An air cylinder stands on top of a lift housing and pushes downwards with 1,560 N. Your part carries it. Datum: cylinder axis, y to the rear, on the face under the cylinder.

The cylinder has a 75 mm square end, a 45 mm spigot 14 mm long, and four M8 threads on a 56.5 mm square. Below you stands the lift's back plate, 176 mm wide, from y = 31 to 47, with M8 threads at x = ±62 and ±78, y = 39. Sheet covers close the housing: the front one on the plane y = -38, with M4 screws at x = ±62, and one on each side at x = ±88, with M4 screws at y = -11 and 27, all of them 10 mm below the datum. The cylinder comes off for service with the covers removed. 150 a year.

The cylinder pushes down, so its reaction lifts this plate, which is held only along its rear edge. It tips about that edge, and the four M8 screws share 1,560 × 47 / 8 = 9.2 kN, or 2.3 kN each. That is well under what a tightened M8 clamps with.

The plate is 20 mm S235 flat bar, milled to 176 x 85 mm. From front to rear, bending is worst at the four screws into the back plate: 1,560 × 39 mm over 8,100 mm³, about 7.5 MPa. Those screws hold only the plate's two ends, at x = ±70 on average, so it also bends from side to side, and most across the 45 mm bore: 780 × (70 - 28.25) mm over 2,700 mm³, about 12 MPa. S235 of this thickness yields at 225 MPa. The thickness is there for the screws: it takes 9 mm counterbores from both sides and M4 threads in its edges for the covers.

A 45 mm bore right through centres the cylinder and lets its rod pass. The cylinder's screws go in from below, before the plate is mounted: the heads of the rear two reach y = 34.75, and the back plate covers them from y = 31. For service the cylinder therefore comes off together with this plate, once the four screws into the back plate are out. Those four go in from above, outside its 75 mm square, so their heads stay reachable.

The model, in OpenSCAD:

```openscad
// Lift top.

$fn = 96;

PITCH_M4 = 0.7;  // ISO 261 coarse thread
CLEAR_M8 = 9;  // ISO 273 clearance hole
CBORE_M8 = [14, 9];  // counterbore for ISO 4762 heads: across, deep
LEAD_IN = 0.5;
LIFT_W = 176;
LIFT_Y = [78, 163];
LIFT_END_T = 20;
LIFT_BASE_T = 16;
LIFT_END_SCREW_X = [-78, -62, 62, 78];
COVER_SCREW_X = 62;
COVER_SCREW_Y = [105, 143];
CYLINDER_Y = 116;
TIE_SQUARE = 56.5;
CYLINDER_SPIGOT = 45;
eps = 0.01;

// A box from one corner to the other; r rounds its upright edges.
module block(from, to, r) {
    size = to - from;
    translate(from)
        linear_extrude(size.z)
            offset(r = r)
                translate([r, r])
                    square([size.x - 2 * r, size.y - 2 * r]);
}

// A round cutter of [radius, depth] points, going up from its mouth at z = 0.
module sink(profile) {
    rotate_extrude()
        polygon(concat([[0, -eps], [profile[0][0], -eps]], profile,
                       [[0, profile[len(profile) - 1][1]]]));
}

// A counterbored through hole.
module drill(d, depth, cbore) {
    sink([[cbore[0] / 2, cbore[1]], [d / 2, cbore[1]], [d / 2, depth + eps]]);
}

// A blind tapped hole, drilled three pitches deeper than its thread.
module tap(d, depth, pitch) {
    core = d - pitch;
    bottom = depth + 3 * pitch;
    rotate_extrude()
        polygon([
            [0, -eps], [d / 2, -eps], [d / 2, depth],
            [core / 2, depth], [core / 2, bottom],
            [0, bottom + core / 2 / tan(59)]
        ]);
}

// A bored seat with a lead-in, right through.
module seat(d, depth) {
    sink([[d / 2 + LEAD_IN, 0], [d / 2, LEAD_IN], [d / 2, depth + eps]]);
}

// An end plate about the cylinder's axis; its outer face is z = 0.
module lift_end() {
    front = LIFT_Y[0] - CYLINDER_Y;
    back = LIFT_Y[1] - CYLINDER_Y;
    difference() {
        block([-LIFT_W / 2, front, -LIFT_END_T], [LIFT_W / 2, back, 0], 2);

        for (x = LIFT_END_SCREW_X)
            translate([x, back - LIFT_BASE_T / 2, 0])
                rotate([180, 0, 0])
                    drill(CLEAR_M8, LIFT_END_T, [13.5, CBORE_M8[1]]);

        for (s = [-1, 1]) {
            translate([s * COVER_SCREW_X, front, -LIFT_END_T / 2])
                rotate([-90, 0, 0])
                    tap(4, 9, PITCH_M4);
            for (y = COVER_SCREW_Y)
                translate([s * LIFT_W / 2, y - CYLINDER_Y, -LIFT_END_T / 2])
                    rotate([0, -90 * s, 0])
                        tap(4, 9, PITCH_M4);
        }
    }
}

module lift_top() {
    difference() {
        lift_end();
        rotate([180, 0, 0])
            seat(CYLINDER_SPIGOT, LIFT_END_T);
        for (x = [-1, 1], y = [-1, 1])
            translate([x * TIE_SQUARE / 2, y * TIE_SQUARE / 2, -LIFT_END_T])
                drill(CLEAR_M8, LIFT_END_T, CBORE_M8);
    }
}

lift_top();
```
